Two columns rise behind a parts tray. This part ties their tops together and reaches forward to hold a camera over the tray.

Datum: midway between the columns, x forward, y to the right as one looks forward, z = 0 at the column tops.
- Columns: 28 across at (0, ±175), with M10 threads in their ends.
- Column clamps below: M5 screws at (±28, ±175).
- Cabinet roof below: M5 screws at (−15, ±110).
- Camera holder: an upright plate against the face y = −14.5, with M4 screws at x = 217 and 249, z = 6.35.
- The camera's plug stands up to z = 4, within x = 230 to 254 and y = 0.5 to 13.5. Its lead leaves rearward, and the plug must come out upward.
- Load: 0.3 kg at x = 246.
- Nothing may stand higher than z = 25.
- 200 a year.

The load is small, but the picture must stay still, so I want one stiff piece without joints between columns and camera holder. That is 12.7 mm 6061-T6 plate, milled in one clamping, then drilled and tapped in a jig and anodised.

Its outline spreads from a 29 mm wide nose to the full width at the columns. A triangular window takes out the middle, where the metal does least.

The M10 screws into the columns are countersunk, so the top stays flat. The clamps and the cabinet are held by M5 threads right through the plate.

The nose's side face takes the camera holder, and its thickness leaves room for M4 threads in the edge. Beside them a notch lets the plug and its latch through. That leaves a neck 13.5 mm wide, which is enough: 3 N × 37 mm / (13.5 × 12.7² / 6) = 0.3 MPa.

CAD program (FreeCAD, mm):

```python
"""Top plate. Here x runs rearward: the columns stand at x = 495, and their tops lie at z = 1087.3; y is as in the brief."""

import math

import FreeCAD as App
import Part
from FreeCAD import Vector

UP = Vector(0, 0, 1)
DOWN = Vector(0, 0, -1)
FAR = Vector(0, 1, 0)
BOTH = (-1, 1)
PLATE_13 = 12.7
PITCH = {3: 0.5, 4: 0.7, 5: 0.8, 6: 1, 8: 1.25, 10: 1.5, 12: 1.5, 16: 1.5, 19: 1, 20: 1.5, 22: 1, 32: 1.5}
CLEAR = {3: 3.4, 4: 4.5, 5: 5.5, 6: 6.6, 8: 9, 10: 11}
SUNK_HEAD = 2.24  # ISO 10642 head, in diameters
MODULE_HALF = 200
STATION_TOP = 1100
COLUMN_X = 495
COLUMN_Y = 175
CLAMP_SCREWS = [(k * 28, 0) for k in BOTH]
COLUMN_SCREWS = [(COLUMN_X + x, k * COLUMN_Y) for x, _ in CLAMP_SCREWS for k in BOTH]
COLUMNS = [(COLUMN_X, k * COLUMN_Y) for k in BOTH]
TOP_PLATE_Z = STATION_TOP - PLATE_13
CAMERA_SIDE = 29
PLUG_NOTCH = ((238, 286), -1)
CAMERA_PLATE_X, CAMERA_PLATE_SCREWS = (232, 292), [(x, STATION_TOP - PLATE_13 / 2) for x in (246, 278)]
BRACKET_X = (88, 536)
CABINET_SCREWS = [(x, k * y) for x, y in ((510, 110), (612, 165)) for k in BOTH]


def at_z(points, z):
    return [Vector(x, y, z) for x, y in points]


def at_y(points, y):
    return [Vector(x, y, z) for x, z in points]


def rounded(solid, r):
    """A prism with its upright corners rounded."""
    return solid.makeFillet(r, [e for e in solid.Edges if e.BoundBox.ZLength > 1])


def block(xs, ys, zs, r=0):
    """An extruded rectangle between two x, two y and two z, with upright corners of radius r."""
    size = [abs(b - a) for a, b in (xs, ys, zs)]
    box = Part.makeBox(*size, Vector(min(xs), min(ys), min(zs)))
    return rounded(box, r) if r else box


def holes(d, points, into, depth):
    return [Part.makeCylinder(d / 2, depth, p, into) for p in points]


def tapped(m, points, into, depth):
    """Blind threads, with the tap drill three pitches deeper."""
    drill = round(m - PITCH[m], 1)
    return holes(m, points, into, depth) + holes(drill, points, into, depth + 3 * PITCH[m])


def countersunk(m, points, into, depth):
    r = SUNK_HEAD * m / 2
    heads = [Part.makeCone(r, 0.5, r - 0.5, p, into) for p in points]
    return holes(CLEAR[m], points, into, depth) + heads


def make_top_plate():
    (tip, heel), neck, y = CAMERA_PLATE_X, CAMERA_SIDE / 2, MODULE_HALF - 2
    bend = 7 * math.sqrt(0.5)
    a, b, c, bend_mid, d, e, edge_mid, f, g, h = at_z(
        [
            (tip, 0),
            (tip, neck),
            (heel, neck),
            (heel + bend, neck + 7 - bend),
            (heel + 7, neck + 7),
            (heel + 7, 42),
            (396, 108),
            (464, y),
            (BRACKET_X[1], y),
            (BRACKET_X[1], 0),
        ],
        TOP_PLATE_Z,
    )
    outline = Part.Wire(
        [
            Part.LineSegment(a, b).toShape(),
            Part.LineSegment(b, c).toShape(),
            Part.Arc(c, bend_mid, d).toShape(),
            Part.LineSegment(d, e).toShape(),
            Part.Arc(e, edge_mid, f).toShape(),
            Part.LineSegment(f, g).toShape(),
            Part.LineSegment(g, h).toShape(),
            Part.LineSegment(h, a).toShape(),
        ]
    )
    half = Part.Face(outline).extrude(UP * PLATE_13)
    plate = half.fuse(half.mirror(Vector(0, 0, 0), FAR)).removeSplitter()

    corners = at_z([(325, 0), (456, -125), (456, 125)], TOP_PLATE_Z)
    window = Part.Face(Part.makePolygon(corners + corners[:1])).extrude(UP * PLATE_13)
    plate = plate.cut(rounded(window, 12))
    plate = plate.cut(block(PLUG_NOTCH[0], (PLUG_NOTCH[1], 30), (TOP_PLATE_Z, STATION_TOP), r=4))

    tools = countersunk(10, at_z(COLUMNS, STATION_TOP), DOWN, PLATE_13)
    tools += holes(5, at_z(COLUMN_SCREWS + CABINET_SCREWS[:2], TOP_PLATE_Z), UP, PLATE_13)
    tools += tapped(4, at_y(CAMERA_PLATE_SCREWS, -neck), FAR, 10)
    for tool in tools:
        plate = plate.cut(tool)
    return plate


result = make_top_plate()
Part.show(result)
```
